- Anchors the end of a corrugated cable conduit at the front of the equipment deck on a robot's elbow. The conduit runs forward from here to the moving forearm.
- Datum: the deck's top face, and the line through two M5 nuts set in the deck, 32 mm apart across it. The deck's front edge is 27 mm ahead of that line.
- Conduit fitting: M32 thread, 10 mm long, with a 39 mm hexagon in front. The conduit enters it 38 mm ahead of its seat. Its lock nut is 36 mm across flats and 5 mm thick. Its axis points forward, level, midway between the deck nuts.
- Air tubes and leads enter the fitting from behind, over the deck.
- Take 100 N of pull from the conduit in any direction.
- Spatter and constant motion.
- 400 a year.

An upright plate for the fitting and a foot for the deck make a simple angle, cut and bent from 3 mm mild steel S235, then zinc-plated. At 400 a year this needs no tool of its own.

The fitting's axis is 30 mm above the deck. The lock nut's corners reach 20.8 mm from the axis, so the lowest comes to 9.2 mm. The inside of the bend ends at 7.5 mm, and the nut sits flat.

The leg has a 32.5 mm hole. With a width of 52 mm and a height of 56 mm, 9.75 mm of metal is left beside and above it.

The two foot holes lie 30 mm behind the leg's front face, which puts the fitting 3 mm ahead of the deck's edge. The 44 mm foot reaches 14 mm behind them.

The conduit pulls at √(38² + 30²) = 48 mm from the corner, so 100 N gives up to 4.8 N m at the bend. Over 52 × 3²/6 = 78 mm³ that is 62 MPa.

A pull up and back also lifts the foot, which only its two screws hold down. From their line the lever is √(68² + 30²) = 74 mm, and 7.4 N m over (52 − 2 × 5.5) × 3²/6 = 61.5 mm³ is 120 MPa. 5052-H32 has a fatigue strength of about 115 MPa, and less at the edge of a hole, so the same bracket in 5052 would be too weak for constant motion. That is why the sheet is mild steel. Its fatigue strength in bending is about 180 MPa and its tensile strength 360 MPa. The deck bears the foot against a downward pull, so the 120 MPa comes and goes but does not reverse: it swings 60 MPa either side of a mean of 60 MPa. At the edge of a hole the swing about doubles, to 120 MPa, and 120/180 + 60/360 = 0.83, which is below 1. The bracket weighs 95 g, 62 g more than it would in 5052.

The part in CadQuery (millimetres):

```python
"""Fitting bracket, of mild steel S235, zinc-plated. The origin lies on the deck's top face, in the leg's front face, 30 mm ahead of the line through the deck nuts and midway between them; x points forward, z up."""

import cadquery as cq

BEND_RADIUS, BRACKET_CORNER = 1.5, 4  # the first in thicknesses
FITTING_THREAD = 32
FITTING_N = 30
t, width, foot, leg = 3, 52, 44, 56
foot_holes = [(-30, y) for y in (-16, 16)]

setback = (BEND_RADIUS + 1) * t

part = (
    cq.Workplane("XZ")
    .moveTo(-foot, 0)
    .lineTo(-setback, 0)
    .tangentArcPoint((0, setback), relative=False)
    .lineTo(0, leg)
    .lineTo(-t, leg)
    .lineTo(-t, setback)
    .tangentArcPoint((-setback, t), relative=False)
    .lineTo(-foot, t)
    .close()
    .extrude(width / 2, both=True)
    .edges("(|Z and <X) or (|X and >Z)")
    .fillet(BRACKET_CORNER)
)
part = part.cut(cq.Workplane("XY").pushPoints(foot_holes).circle(5.5 / 2).extrude(t))
part = part.cut(cq.Workplane("YZ").center(0, FITTING_N).circle((FITTING_THREAD + 0.5) / 2).extrude(-t))

result = part
```
